A table-top robot hangs from a square ring, 900 mm over its outer faces, that stands on four posts. This part is one side of the ring.

- Measured from the ring's centre, its outer face is at 450 mm and its inner face at 400 mm.
- At each end it joins the next side at a right angle, above a post 50 mm square whose centre is 425 mm out both ways.
- Crossbeams 25 mm high are welded to the inner face, flush with the top. The worst one brings 95 N, 275 mm from a post's centre.
- Two people carry the robot, up to 50 kg, by the middles of opposite sides: 245 N each.
- The ring is closed all round by welding and then coated in an oven.
- Dry indoor use.
- 30 a year.

Carrying is the worst case: 245 N at the middle of 850 mm between posts gives 245 × 850 / 4 = 52 N·m. A square steel tube, 50 mm with a 1.5 mm wall, has a section modulus of about 4,400 mm³, so the stress is near 12 MPa. Strength would allow less; this wall still takes a MIG weld without burning through easily.

The tube matches the post below it and the two face positions. I saw both ends at 45°, 900 mm long outside and 800 mm inside. The mitres close the tube's ends without caps, and all sides of the ring meet in the same way.

Welding and the oven heat the air shut in the ring. A 3 mm hole in the underside, 290 mm from the middle, lets it out where neither dust nor the eye finds it.

The model, in build123d:

```python
"""Rail. The origin is in the middle of the tube, 425 mm from the ring's centre; x runs along the tube, y outward and z up."""

from build123d import *

FRAME_W = 900
TUBE, TUBE_R = 50, 4
TUBE_WALL = 1.5
VENT_D, VENT_X = 3, -290
RAIL_Y = (FRAME_W - TUBE) / 2
DOWN = (Align.CENTER, Align.CENTER, Align.MAX)


def tube_section(w, h, wall, r):
    with BuildSketch() as section:
        RectangleRounded(w, h, r)
        RectangleRounded(w - 2 * wall, h - 2 * wall, r - wall, mode=Mode.SUBTRACT)
    return section.sketch


with BuildPart() as rail:
    with BuildSketch(Plane.YZ):
        add(tube_section(TUBE, TUBE, TUBE_WALL, TUBE_R))
    extrude(amount=FRAME_W / 2, both=True)
    for side in (-1, 1):
        split(bisect_by=Plane((side * RAIL_Y, 0, 0), z_dir=(-side, 1, 0)))
    with Locations((VENT_X, 0, 0)):
        Cylinder(VENT_D / 2, TUBE, align=DOWN, mode=Mode.SUBTRACT)

result = rail.part
```
